On a welding robot's elbow a short post holds a bar that guides a hose over the forearm. This part joins the post to the elbow.

Datum: the post's axis on the elbow's pad; x along the forearm.
- The pad is milled on an aluminium casting, 92 along x and 84 across. Up to 5 mm of overhang is fine.
- The post is a steel tube, 30 square with 2 mm walls. Its top end is closed by the bar, and it is painted.
- The hose can pull 100 N up or down, 486 ahead of the post.
- The post and bar must come off as one for work on the elbow.
- 150 a year.

The pull makes 100 × 0.486 = 49 N·m on a small footprint, and the joint has to open again. So the foot is a flat S235 plate, laser-cut, welded to the tube and screwed to the casting.

It is 80 × 84 and 6 thick. Four M6 screws stand at ±28 along the forearm and ±34 across. Their heads stay nearly 20 mm off the tube, which leaves room for the weld and a key. The pair in tension takes 49 / 0.056 = 870 N. With 13 mm from tube wall to screw line, the plate sees 870 × 13 / (84 × 6² / 6) = 22 MPa.

With the bar on top, the tube would be a closed box. An 8 mm hole in the plate's middle lets welding gas and wash water out before the foot is screwed down.

CAD program (FreeCAD, mm):

```python
"""Bar foot."""

import FreeCAD as App
import Part
from FreeCAD import Vector

BOTH = (-1, 1)
CLEAR = {3: 3.4, 4: 4.5, 5: 5.5, 6: 6.6, 8: 9, 10: 11, 12: 13.5, 16: 17.5}


def grid(dx, dy, x=0, y=0):
    return [(x + i * dx / 2, y + j * dy / 2) for i in BOTH for j in BOTH]


MAST_T = 6

plate = Part.makeBox(80, 84, MAST_T, Vector(-40, -42, 0))
corners = [e for e in plate.Edges if abs(e.Length - MAST_T) < 1e-6]
plate = plate.makeFillet(6, corners)

holes = [Part.makeCylinder(CLEAR[6] / 2, MAST_T + 2, Vector(x, y, -1)) for x, y in grid(56, 68)]
holes.append(Part.makeCylinder(8 / 2, MAST_T + 2, Vector(0, 0, -1)))

result = plate.cut(holes)
Part.show(result)
```
